We need the longest straight member of a pupil-built walking robot. Two serve as body rails, and one lies across the body and carries the middle feet.

Measure from the centre of one end hole, along the row. The rails take pins at 0, 20, 40, 50, 80 and 100 mm. The cross member hangs on pins at 20 and 80 and has a foot pinned at 0 and at 100. All stand on a 10.0 mm pitch, and neighbouring members lie 10.0 mm apart, centre to centre. The pins are 5.9 mm, with barbs that open 9.2 mm from the joint plane and a 7.0 mm collar that sinks 0.7 mm into each member.

Worst load: the robot's whole weight, 6.7 N, on one foot. As the robot stands, the middle feet's pins lean about 43° from upright. Pupils reuse the piece in other builds, so it must take pins from all four sides. Indoor use; 60,000 a year.

Pins must enter from all four sides, so each of the 11 places has two 6.0 mm bores that cross. The beam is 9.8 mm square, which leaves 0.2 mm between neighbours, and 109.8 mm long. Each mouth has a 7.2 × 0.8 mm recess for the collar and a 0.3 mm lead-in. The bore ends 8.7 mm from the joint face, so the barbs open behind it.

Where the bores cross, only four corners of about 2.6 mm² remain. The foot's 6.7 N acts 20 mm outside the hanging pin: 134 N mm. As the feet lean, it bends the beam about both axes at once: 134 × (cos 43° + sin 43°) = 189 N mm on a section modulus of about 34 mm³, or 5.6 MPa at the worst edge. ABS carries that easily and moulds to close size.

At 60,000 a year I injection mould it, with slides for the side bores. Pockets 2 mm deep between the holes save some plastic and leave rims of 1.1 mm, but between the bores it stays about 4 mm thick: that sets the cooling time, and the sides may sink there. A window opens each end. The ends are rounded, so a neighbour can turn about the end pin.

CAD program (CadQuery, mm):

```python
"""Beam 11."""

import math
import cadquery as cq

PITCH = 10
BEAM = 9.8
HALF = BEAM / 2
HOLE = 6
RECESS_D, RECESS, WAIST, LEAD_IN = 7.2, 0.8, 5.6, 0.3
SLEEVE = BEAM - RECESS - LEAD_IN  # a pin's barbs leave the bore at this depth
END_HOLE = (4.6, 5, 1.2)  # height, width and corner of the window in a straight beam's end
RING_D, POCKET_L, POCKET_W, POCKET = 8.8, 4, 7.6, 2


def revolved_room(plane, half):
    """The room of a hole along the plane's Y, from one half of its profile."""
    profile = half + [(r, -h) for r, h in reversed(half)]
    return cq.Workplane(plane).polyline(profile).close().revolve(360, (0, 0, 0), (0, 1, 0))


def pin_hole():
    """The room of a hole through a beam's pocketed faces, along Z: a recess and a lead-in at each mouth, and a straight waist."""
    return revolved_room(
        cq.Plane(origin=(0, 0, 0), xDir=(1, 1, 0), normal=(1, -1, 0)),
        [
            (HOLE / 2, WAIST / 2),
            (HOLE / 2 + 0.03, SLEEVE - HALF),
            (HOLE / 2 + LEAD_IN, HALF - RECESS),
            (RECESS_D / 2 - 0.03, HALF - RECESS),
            (RECESS_D / 2, HALF),
            (0, HALF),
        ],
    )


def cross_hole():
    """The room of a hole through a beam's plain sides, along Y."""
    return revolved_room(
        cq.Plane.named("ZY"),
        [
            (HOLE / 2, SLEEVE - HALF),
            (HOLE / 2 + LEAD_IN, HALF - RECESS),
            (RECESS_D / 2, HALF - RECESS),
            (RECESS_D / 2, HALF),
            (0, HALF),
        ],
    )


def pocket_sketch(plane, inset=0.0):
    """The waisted pocket between two holes."""
    x, y, r = POCKET_L / 2 - inset, POCKET_W / 2 - inset, RING_D / 2 + inset
    ring_y = math.sqrt(r**2 - (PITCH / 2 - x) ** 2)
    return (
        plane.moveTo(x, y)
        .lineTo(-x, y)
        .lineTo(-x, ring_y)
        .threePointArc((r - PITCH / 2, 0), (-x, -ring_y))
        .lineTo(-x, -y)
        .lineTo(x, -y)
        .lineTo(x, -ring_y)
        .threePointArc((PITCH / 2 - r, 0), (x, ring_y))
        .close()
    )


def pocket_core():
    """The room of a pocket in the top face, one degree narrower toward its floor."""
    floor = pocket_sketch(cq.Workplane("XY", origin=(0, 0, HALF - POCKET)), POCKET * math.tan(math.radians(1)))
    return pocket_sketch(floor.workplane(offset=POCKET)).loft()


def end_window():
    """The room of the window in an end of a straight beam."""
    height, width, corner = END_HOLE
    return cq.Workplane("XY").box(BEAM, width, height).edges("|X").fillet(corner)


def copies(room, places):
    shape = room.val()
    return cq.Workplane("XY").pushPoints(places).eachpoint(lambda loc: shape.moved(loc))


count = 11
length = (count - 1) * PITCH

hole_places = [(k * PITCH, 0) for k in range(count)]
pocket_places = [((k - 0.5) * PITCH, 0) for k in range(1, count)]
pocket = pocket_core()

beam = (
    cq.Workplane("XZ", origin=(length / 2, HALF, 0))
    .slot2D(length + BEAM, BEAM)
    .extrude(BEAM)
    .cut(copies(pin_hole(), hole_places))
    .cut(copies(pocket, pocket_places))
    .cut(copies(pocket.rotate((0, 0, 0), (1, 0, 0), 180), pocket_places))
    .cut(copies(cross_hole(), hole_places))
    .cut(copies(end_window(), [(-BEAM / 2, 0), (length + BEAM / 2, 0)]))
)

result = beam
```
